This shaft carries a thruster's propeller from a dry motor room, through the seals, into the sea. Positions run toward the propeller from the inner face of the thrust bearing.

- 6201 bearing at 0 to 10 mm; 6001 bearing at 30 to 38 mm. Both have 12 mm bores.
- Lip seal for a 12 mm shaft at 44 to 49 mm.
- Seal sleeve, 10 mm bore, at 87 to 116 mm; it must stop against the shaft at 87.
- A 3 mm drive pin at 112 mm turns both sleeve and propeller.
- The propeller's hub ends at 139 mm, followed by a 4 mm washer and an M8 locknut 9.2 mm long.
- The motor's 10 mm shaft ends in a flat tang, 4 mm thick and 8 mm long, which reaches from −14.5 to −6.5 mm. The motor has its own bearings.
- 1,750 rpm, 2.5 N m peak, and 1.1 kN pushing inward at depth.
- 100 a year.

Sea water reaches the outer end, so the shaft is 316, turned on a centre so that seats and seal track run true.

A 16 mm collar fills the 20 mm between the bearings and passes the 1.1 kN to the 6201. Beyond the second seat the shaft drops to 11.96 mm, so the bearing slides on freely before it reaches its seat. At 87 mm it steps down to 9.96 mm. That shoulder stops the sleeve, and the nut clamps propeller and sleeve against it. The M8 end starts at 138 mm, 1 mm inside the hub, so the nut tightens on the washer and not on the shoulder.

At the pin hole, torsion gives 2,500 / (π × 10³ / 16 − 3 × 10² / 6) = 17 MPa.

The tail has a 4.3 mm slot, 8 mm deep. Motor and shaft each have two bearings, so the tang has to float a little. Its corners, 9.2 mm apart, push each cheek with 2,500 / 9.2 = 270 N: 270 × 4.25 / 14 = 82 MPa at the root, less than half of 316's yield.

The model, in build123d:

```python
"""Propeller shaft."""

import math
from dataclasses import dataclass
from build123d import *

UP = (0, 0, 1)
BELOW = (Align.CENTER, Align.CENTER, Align.MAX)


def sin(degrees):
    return math.sin(math.radians(degrees))


def cos(degrees):
    return math.cos(math.radians(degrees))


def facing(at, z, x=None):
    """A place whose z axis points along z."""
    return Location(Plane(at, x_dir=x, z_dir=z))


def around(d, z, angles):
    """Places on a cylinder about Z, facing outward."""
    return [facing((d / 2 * cos(a), d / 2 * sin(a), z), (cos(a), sin(a), 0), UP) for a in angles]


@dataclass
class Holes:
    """Like holes. Each place lies at a mouth and faces out of it; with a pitch they are tapped to depth; sink is a countersink's diameter."""
    places: list
    d: float
    depth: float
    pitch: float = 0
    blind: bool = False
    sink: float = 0

    @property
    def drill(self):
        return round(self.d - self.pitch + 0.01, 1)

    @property
    def drilled(self):
        return self.depth + 3 * self.pitch * self.blind


SHAFT_D, SHAFT_COLLAR, SHAFT_TIP, SHAFT_TAIL, SHAFT_SHOULDER, SHAFT_END = 12, 16, 10, -14, 138, 155
THRUST_BEARING_W = 10
BEARING_W = 8
BEARING_Z = 30
SEAL_STEP = 18
FACE_SEAL_L = 40
TANG_W = 4
TANG_L = 8
DRIVE_PIN_Z = 112
TANG_SLOT_W = TANG_W + 0.3  # motor and propeller shaft each run in their own bearings, so the tang floats in its slot
PROP_Z = 109
SEAT_Z = PROP_Z - FACE_SEAL_L  # the seal's head turns in the sea, whose pressure closes its faces; the propeller backs its spring
SHAFT_STEP = SEAT_Z + SEAL_STEP
SHAFT_PIN_HOLE = Holes(around(SHAFT_TIP, DRIVE_PIN_Z, (0,)), 3, SHAFT_TIP)
RUNNING = 0.04


def half_section(*rows):
    """Half the section of a turned piece. Rows are (diameter, z); a third number chamfers that corner or, if negative, rounds it."""
    with BuildSketch(Plane.XZ) as section:
        Polygon(*[(row[0] / 2, row[1]) for row in rows], align=None)
        for d, z, size in (row for row in rows if len(row) == 3):
            corner = section.vertices().sort_by_distance((d / 2, z, 0))[0]
            if size > 0:
                chamfer(corner, size)
            else:
                fillet(corner, -size)
    return section.sketch


def drill(*sets):
    """Cuts sets of Holes into the part being built."""
    for holes in sets:
        with Locations(*holes.places):
            Cylinder(holes.d / 2, holes.depth, align=BELOW, mode=Mode.SUBTRACT)
            if holes.sink:
                Cone(1, holes.sink - 1, holes.sink - 2, rotation=(0, 0, 45), mode=Mode.SUBTRACT)
            if holes.blind:
                Cylinder(holes.drill / 2, holes.drilled, align=BELOW, mode=Mode.SUBTRACT)
                with Locations((0, 0, -holes.drilled)):
                    Cone(0, holes.drill / 2, 0.3 * holes.drill, align=BELOW, mode=Mode.SUBTRACT)


def cut_box(x, y, z):
    """Cuts away what lies between the pairs of limits."""
    with Locations(tuple(sum(limits) / 2 for limits in (x, y, z))):
        Box(*(abs(b - a) for a, b in (x, y, z)), mode=Mode.SUBTRACT)


track, tip, seat_end = SHAFT_D - RUNNING, SHAFT_TIP - RUNNING, BEARING_Z + BEARING_W + 1
with BuildPart() as shaft:
    revolve(half_section((0, SHAFT_TAIL), (SHAFT_D, SHAFT_TAIL, 0.5), (SHAFT_D, THRUST_BEARING_W), (SHAFT_COLLAR, THRUST_BEARING_W), (SHAFT_COLLAR, BEARING_Z), (SHAFT_D, BEARING_Z), (SHAFT_D, seat_end),
                         (track, seat_end + 1), (track, SHAFT_STEP, 0.4), (tip, SHAFT_STEP), (tip, SHAFT_SHOULDER, 0.6), (8, SHAFT_SHOULDER), (8, SHAFT_END, 0.8), (0, SHAFT_END)), Axis.Z)
    cut_box((-SHAFT_D, SHAFT_D), (-TANG_SLOT_W / 2, TANG_SLOT_W / 2), (SHAFT_TAIL, SHAFT_TAIL + TANG_L))
    drill(SHAFT_PIN_HOLE)

result = shaft.part
```
